- Holds two folded propeller blades to a drone's arm during transport.
- Arm: a 29.9 mm tube. Heights count from its axis.
- At the clip's place the two blades overlap and lie lengthwise above the arm, from about 47 to 54 mm high and up to 33 mm to either side. The wider side differs between left-hand and right-hand propellers; one clip must suit both.
- It goes on from the side, by hand, and must not shake off in a van.
- It comes off before every flight, and a forgotten clip must catch the eye.
- It must not scratch blades or tube.
- −10 to 40 °C, sun and rain.
- 3,000 a year, plus losses.

The clip has to spring open thousands of times and be kind to the blades, so it is moulded in TPU of 60 Shore D, in bright orange.

Its ring has a 29 mm bore and grips the 29.9 mm tube. A 24 mm mouth, with a flared entry, lets the tube snap in from the side. A stem carries a slot above it, 6.8 mm high and 34.5 mm to each side, wide enough for the blades of either hand. Its floor, at 47.7 mm, lifts their lowest edges by about 0.5 mm, which the long, thin blades take easily.

The slot opens on the same side as the ring, so one push takes both tube and blades. A hook then springs up behind them. Its ramp rises at 33°, so blades press it down on the way in. Its barb leans inward, so a blade that pushes outward draws it shut. A thumb on the hook frees it.

The section keeps its shape over the whole 13 mm width, which suits a simple two-part mould. Straight walls would have no draft and would drag in it, so they lean by 1° from the middle of the width to either end, which takes 0.11 mm off each wall's face there. That opens the bore to 29.2 mm at its ends, which still grips the tube.

The part in CadQuery (millimetres):

```python
"""Blade clip. Pushed sideways onto the tube and the folded blades, until the hook springs up behind them. Before flight a thumb presses the hook down, and it is pulled off."""

import math

import cadquery as cq

DRAFT, LEAN = 1, 0.11  # degrees, and what they take off a wall's face at either end
OUTER_D = 30
HUB_Z = 44.5
HUB_T = 3.5
BLADE_T = 8
WASHER_T = 0.5
BLADE_Z = HUB_Z + HUB_T + WASHER_T + BLADE_T / 2
CLIP_W = 13
CLIP_WALL = 4.5
CLIP_BORE = 29
CLIP_MOUTH = 24
CLIP_REACH, CLIP_HOOK, CLIP_BARB = 34.5, 9, 2.5  # the hook's ramp rises at 33 degrees; its barb leans in, so that a blade draws it shut
CLIP_SLOT = (BLADE_Z - 4.8, BLADE_Z + 2)

r, (low, high), hook, barb = OUTER_D / 2, CLIP_SLOT, CLIP_REACH + CLIP_HOOK, CLIP_REACH - CLIP_BARB
back, tip = -CLIP_REACH - CLIP_WALL, barb - 1.2


def disc(radius, lean):
    """A disc about the tube's axis; its radius is less by lean at either end."""
    end = CLIP_W / 2
    return (
        cq.Workplane("XY")
        .polyline([(-end, 0), (end, 0), (end, radius - lean), (0, radius), (-end, radius - lean)])
        .close()
        .revolve(360, (0, 0, 0), (1, 0, 0))
    )


def outline(*points):
    """A closed outline at the middle of the width, from points (y, z)."""
    return cq.Wire.makePolygon([cq.Vector(0, y, z) for y, z in points], close=True)


def drafted(wire, draft):
    """The outline carried to both ends of the width, with sharp corners; it narrows by draft degrees."""
    end = CLIP_W / 2
    narrowed = wire.offset2D(-end * math.tan(math.radians(draft)), "intersection")[0]
    half = cq.Solid.makeLoft([wire, narrowed.moved(cq.Location((end, 0, 0)))], True)
    return cq.Workplane(obj=half).mirror("YZ", union=True)


# the mould parts at the middle of the width; each piece is drafted from there by itself
post = outline((-r - CLIP_WALL + 1, 0), (-r + 5, 0), (-r + 3, low - 1), (-r - CLIP_WALL + 1, low - 1))
block = (
    cq.Workplane("YZ", origin=(0, (back + tip) / 2, (low + high) / 2))
    .rect(tip - back, high - low + 2 * CLIP_WALL)
    .val()
)
block = block.fillet2D(2, block.Vertices())

# the mouth; then the slot, with room for the hook's own arm
mouth = outline((0, -CLIP_MOUTH / 2), (9.5, -CLIP_MOUTH / 2), (r + 5, -r - 4), (r + 5, r + 4), (9.5, CLIP_MOUTH / 2), (0, CLIP_MOUTH / 2))
slot = outline((-CLIP_REACH, low), (5, low), (5, low - CLIP_WALL - 1), (CLIP_REACH, low - CLIP_WALL - 1), (CLIP_REACH, high), (-CLIP_REACH, high))

arm = outline((0, low - CLIP_WALL), (CLIP_REACH + 1, low - CLIP_WALL), (hook, low - 1.5), (hook, low), (barb + 1.5, high - 0.2), (barb, high - 0.2),
              (CLIP_REACH, low), (0, low))

clip = (
    disc(r + CLIP_WALL - 0.5, LEAN)
    .union(drafted(post, DRAFT))
    .union(drafted(block, DRAFT))
    .cut(disc(CLIP_BORE / 2, -LEAN))
    .cut(drafted(mouth, -DRAFT))
    .cut(drafted(slot, -DRAFT))
    .union(drafted(arm, DRAFT))
)

result = clip
```
